- Lies between a terminal's M6 screw and a thin copper blade, through which a sensing wire taps the contact below. It must protect the blade from the turning screw, and hold it while the screw is slack.
- Datum: screw axis, mm.
- Screw: 2.5 kN at 3 N m; its end is 4.8 across.
- Blade: 4.6 wide, 0.8 thick, flat on the contact. At its inner end, 5.1 to 5.9 behind the axis, a lip stands up 1.3 above the blade.
- Terminal cage round it: window 11 wide, 10.5 long.
- Lengthwise room: from 7.6 behind the axis, where the contact bends up, to 5.6 in front.
- To fit the blade, this part is lifted 1.6.
- Over the screw: the contactor's cover, fitted after the blade. It lets a slack screw rise only 0.4.
- Eight per panel, so 16,000 a year. Air at 53 °C.

The screw's end alone would press on the blade with 2,500 N / 18 mm² = 139 MPa and grind round on it. Soft copper wouldn't stand that. A steel plate takes the rubbing and spreads the force over 4.6 x 10.1 mm, which brings it down to 54 MPa.

The plate must not turn with the screw. At 10.6 mm wide in an 11 mm window, it can't. A length of 13 mm nearly fills the 13.2 mm between the contact's bend and the end of the room, so it can't wander out either.

A notch 5 mm wide and 2.6 mm deep in the inner end takes the blade's lip. A pull on the wire then brings the lip against the notch, even with the screw slack: the cover lets screw and plate rise only 0.4 mm, so 0.9 mm of the lip's 1.3 mm stays in the notch. 

C45 resists the screw's end better than mild steel. The flat shape is blanked from strip in one stroke, tumbled and zinc plated, which suits 16,000 a year.

The part in CadQuery (millimetres):

```python
"""Pressure plate. The cage's window keeps it from turning with the screw. It spreads the screw's 2.5 kN over the sensing blade, at 54 MPa, and its notch holds the blade's lip. The origin is the middle of its underside, 0.9 mm behind the screw's axis, and +Y points to the front."""

import cadquery as cq

ROOT = 0.5
PRESSURE_PLATE = (10.6, 13)
PRESSURE_PLATE_THICK = 2
PRESSURE_NOTCH = (5, 2.6)

notch = (
    cq.Workplane("XY")
    .center(0, (PRESSURE_NOTCH[1] - PRESSURE_PLATE[1]) / 2)
    .rect(*PRESSURE_NOTCH)
    .extrude(PRESSURE_PLATE_THICK)
)

plate = (
    cq.Workplane("XY")
    .rect(*PRESSURE_PLATE)
    .extrude(PRESSURE_PLATE_THICK)
    .cut(notch)
    .edges("|Z")
    .fillet(ROOT)
)

result = plate
```
